Please design the wheel body for the drive of a 3.4 kg cleaning robot. All distances run along the axle from the wheel's inboard face.

The tyre is a soft elastomer, 70 mm outside, 4 mm thick and 15 mm wide, and must not creep round. The axle is 6 mm steel with a knurl. Its 9 mm head is on the inboard side, with the underside at 1 mm. Outboard stands the gear case: its flat face is at 16 mm, and a fixed bearing boss, 13 mm across, reaches back from it to 10 mm.

One wheel may have to carry the whole robot, 33 N. The drive gives 0.6 N m at peak, in both directions. Expect wet floors and grit. Yearly need: 120,000.

The bearing boss reaches 6 mm back from the case, so the wheel is a cup, closed inboard and open toward the case. Its hub ends at 9.7 mm, 0.3 short of the boss.

I injection mould it in ABS, and the TPE tyre is then moulded over its 62 mm rim. The rim is about 2 mm thick and the closed face 2 mm. Six ribs, 1.3 mm thick, tie hub and rim. They end at 8 mm, clear of the boss.

The bore is cored, then drilled and reamed to 5.97 mm, because the knurl needs a straight hole to bite evenly. It grips over 8.7 mm. At peak torque the shear there is 600 / 3 / (π × 6 × 8.7) = 1.2 MPa, which is low for ABS. A shallow recess in the inboard face seats the axle's head at 1 mm.

CAD program (CadQuery, mm):

```python
"""Wheel, about its axle (z, growing outboard). z = 0 is the gear case's flat face; the wheel's inboard face lies at z = -16."""

import cadquery as cq

DRAFT = 0.6
PLAY = 0.3
WHEEL_W = 15
TRACK = 230
HUB_R = 31
CASE_Y = 123.5
INNER_BUSH = (-6, 4)

WHEEL_Z = (TRACK / 2 - WHEEL_W / 2 - CASE_Y, TRACK / 2 + WHEEL_W / 2 - CASE_Y)
AXLE_HEAD = WHEEL_Z[0] + 1
WHEEL_BORE = 5.97

z0, z1 = WHEEL_Z
wheel = (
    cq.Workplane("XZ")
    .polyline([
        (WHEEL_BORE / 2, AXLE_HEAD),
        (5, AXLE_HEAD),
        (5.5, z0),
        (HUB_R, z0),
        (HUB_R - 0.3, z1),
        (HUB_R - 2, z1),
        (HUB_R - 2.3, z0 + 2),
        (5.7, z0 + 2),
        (5.5, INNER_BUSH[0] - PLAY),
        (WHEEL_BORE / 2, INNER_BUSH[0] - PLAY),
    ])
    .close()
    .revolve(360, (0, 0, 0), (0, 1, 0))
    .rotate((0, 0, 0), (0, 0, 1), 45)
)

ribs = (
    cq.Workplane("XY", origin=(0, 0, z0 + 2))
    .polarArray(17.2, 0, 360, 6)
    .rect(24.5, 1.3)
    .extrude(-8 - (z0 + 2), taper=DRAFT)
)

result = wheel.union(ribs)
```
